A robot's upper arm has a belt drive in a pocket on its underside. A lid must close the pocket, so that belt dust stays off the wafers, and carry a slip ring at the elbow. Datum: the elbow's axis and the arm's underside; x points away from the shoulder.

- Pocket: radius 49 mm round the elbow, 36.7 mm round the motor at x = -95.3 mm.
- Arm's outline: radius 56 mm round the elbow, widening to 70 mm round the shoulder at x = -250 mm.
- M3 threads in the arm: x = 52.5 and -137 mm on the middle line, and x = -50, y = ±55.3 mm.
- Slip ring: 29 mm across, 52 g, on the elbow's axis. It has an M3 thread at x = 5 mm and a peg, 3 mm across and 1.5 mm long, at x = y = -5 mm. It must come away with the lid.
- Room: screw heads pass 13 mm below the arm.
- 60 a year.

A flat plate is enough, as the lid carries little more than a 52 g slip ring. It is laser cut from 1.5 mm aluminium 5052, tumbled to take off the sharp edges, and anodised for the clean room.

The outline follows the arm's own at the elbow, 56 mm in radius, and widens to 61.3 mm round the motor. It therefore lies on the whole wall beside the pocket, 7 mm wide at the elbow, and does not stand out at the sides. Four M3 button screws hold it. Lid and heads take 1.5 + 1.65 = 3.2 mm of the 13 mm below the arm.

The slip ring needs two holes of 3.4 mm: one for its screw, one for its peg. The peg stops the ring from turning about that single screw. At 1.5 mm the sheet is just as thick as the peg is long, so the peg does not stick out below.

With the ring screwed to the lid, taking out the four screws brings both off together and opens the belt drive.

The model, in FreeCAD:

```python
"""Upper arm belt lid.

Origin: the motor's axis, on the lid's lower face. The elbow's axis is at x = 95.3 mm, the arm's underside at z = 1.5 mm.
"""

from math import asin, cos, sin
import FreeCAD as App
import Part
from FreeCAD import Vector

SIDES = (-1, 1)
CLEAR = {3: 3.4, 4: 4.5, 5: 5.5, 6: 6.6, 8: 9}

SHEET = 1.5

ARM_CENTRES = 95.3
LINK_L = 250
LINK_WALL = 7
LINK_RIB = (108, 118)
UPPER_ARM = (70, 56)
BELT_LID_AT = Vector(LINK_L - ARM_CENTRES, 0, -SHEET)
UNION_PEG = Vector(-5, -5, -SHEET)
UNION_AT = Vector(LINK_L, 0, 0)
UNION_SCREW = Vector(5, 0, -SHEET)


def clear(points, m, own):
    """Clearance holes for a row of screws."""
    return [Part.makeCylinder(CLEAR[m] / 2, SHEET + 1, p - own - Vector(0, 0, 0.5)) for p in points]


def hull(r0, r1, length, height):
    """What a taut band round two circles on the X axis encloses."""
    lean = asin((r0 - r1) / length)
    a = Vector(r0 * sin(lean), r0 * cos(lean), 0)
    b = Vector(length + r1 * sin(lean), r1 * cos(lean), 0)
    c, d = Vector(a.x, -a.y, 0), Vector(b.x, -b.y, 0)
    wire = Part.Wire([
        Part.Arc(a, Vector(-r0, 0, 0), c).toShape(),
        Part.LineSegment(c, d).toShape(),
        Part.Arc(d, Vector(length + r1, 0, 0), b).toShape(),
        Part.LineSegment(b, a).toShape(),
    ])
    return Part.Face(wire).extrude(Vector(0, 0, height))


def link_half_width(radii, x):
    return radii[0] + (radii[1] - radii[0]) * x / LINK_L


def lid_screws(radii):
    """Where the belt lid's screws sit: one on the rib between shoulder and pocket, the others half of LINK_WALL inside the arm's edge."""
    inset = LINK_WALL / 2
    first, station, z = LINK_RIB[1] - 5, 200, -SHEET
    sides = [Vector(station, s * (link_half_width(radii, station) - inset), z) for s in SIDES]
    return [Vector(first, 0, z), Vector(LINK_L + radii[1] - inset, 0, z)] + sides


def union_holes():
    return [UNION_AT + UNION_SCREW, UNION_AT + UNION_PEG]


radii = UPPER_ARM

lid = hull(link_half_width(radii, LINK_L - ARM_CENTRES), radii[1], ARM_CENTRES, SHEET)
lid = lid.cut(clear(lid_screws(radii) + union_holes(), 3, BELT_LID_AT))

result = lid
Part.show(result)
```
